- The tread that touches the floor on a mecanum wheel. Six of them must together roll as one 37 mm circle.
- Each axis passes 13.5 mm from the axle, at 45° to it; the six are 60° apart.
- It sits on an acetal sleeve 22.5 mm long, 3.8 mm in diameter near the middle and 3.6 mm near the ends, with a central collar 5 mm in diameter and 2 mm wide. The two turn together.
- Walls stand 11.4 mm from the roller's middle at each end. Only the sleeve may rub on them.
- Beside the roller there is room to radius 5.6 mm at 3.5 mm from the middle, falling to 3.35 mm at the walls.
- Load up to 1.54 N. Desks and hard floors; it needs a friction of at least 0.25 to climb a 10° ramp.
- 240,000 a year.

Grip and quiet rolling ask for an elastomer. TPU of 90 Shore A can be injected straight over the sleeve, which saves an assembly step on 240,000 pieces. The collar locks it lengthwise.

The rolling circle sets the shape. In the middle the radius is 18.5 - 13.5 = 5 mm, so the diameter is 10 mm. To reach the next roller, each must cover 30° to both sides. Half of 22.1 mm x sin 45° over 13.5 mm is the tangent of 30°, but that places only the axis. The floor touches the tread about 1 mm further out, so a true circle would take 24.1 mm, and the walls leave 22.8 mm. At its ends the axis lies 15.6 mm from the axle, which leaves a radius of about 3 mm. An arc from 6 to 10 to 6 mm joins these points.

At 22.1 mm the tread is 0.4 mm shorter than the sleeve, so the sleeve meets the walls first. The end edges are rounded by 0.5 mm. That costs a little contact at each handover, and its smoothness is to be tested. As drawn, the axle sinks there by 0.1 mm, from 18.5 to 18.4 mm above the floor. That misses the circle, and most of it comes from the thin ends. They must grow from 6 to 6.2 mm in diameter: the axle then stays within 0.03 mm of 18.5 mm, and the tread keeps 0.28 mm of room beside it.

The part in build123d (millimetres):

```python
"""Roller."""

import math
from functools import cache
from build123d import *

DRAFT = 0.6  # degrees, on all tall moulded faces
LEAD_IN = 0.3
ROLLER_D, ROLLER_END_D, ROLLER_L, ROLLER_EDGE = 10, 6, 22.1, 0.5
ROLLER_BORE = 1.6
CORE_D, CORE_L, CORE_NOSE_D, COLLAR_D, COLLAR_L = 3.6, 22.5, 3, 5, 2  # the roller's acetal core stands 0.2 proud of the tread at each end
FIT = 0.1
SLOPE = math.tan(math.radians(DRAFT))


@cache
def make_roller_core():
    """The sleeve that runs on the pin and bears on the discs; its collar keys the tread."""
    with BuildPart() as core:
        with BuildSketch(Plane.XZ):
            end, neck = CORE_L / 2, COLLAR_L / 2
            bore = ROLLER_BORE / 2 + end * SLOPE
            half = [(COLLAR_D / 2, neck), (CORE_D / 2 + 0.1, neck), (CORE_D / 2, ROLLER_L / 2), (CORE_NOSE_D / 2, end), (bore + FIT, end), (bore, end - LEAD_IN)]
            Polygon(*((r, -z) for r, z in reversed(half)), *half, (ROLLER_BORE / 2, 0), align=None)
        revolve(axis=Axis.Z)
    return core.part


@cache
def make_roller():
    """The tread, moulded over the core: a barrel whose outline follows the wheel's rolling circle."""
    with BuildPart() as roller:
        with BuildSketch(Plane.XZ) as profile:
            with BuildLine():
                ThreePointArc((ROLLER_END_D / 2, -ROLLER_L / 2), (ROLLER_D / 2, 0), (ROLLER_END_D / 2, ROLLER_L / 2))
                Polyline((ROLLER_END_D / 2, ROLLER_L / 2), (CORE_NOSE_D / 2, ROLLER_L / 2), (CORE_NOSE_D / 2, -ROLLER_L / 2), (ROLLER_END_D / 2, -ROLLER_L / 2))
            make_face()
            fillet(profile.vertices().group_by(Axis.X)[-1], ROLLER_EDGE)
        revolve(axis=Axis.Z)
        add(make_roller_core(), mode=Mode.SUBTRACT)
    return roller.part


result = make_roller()
```
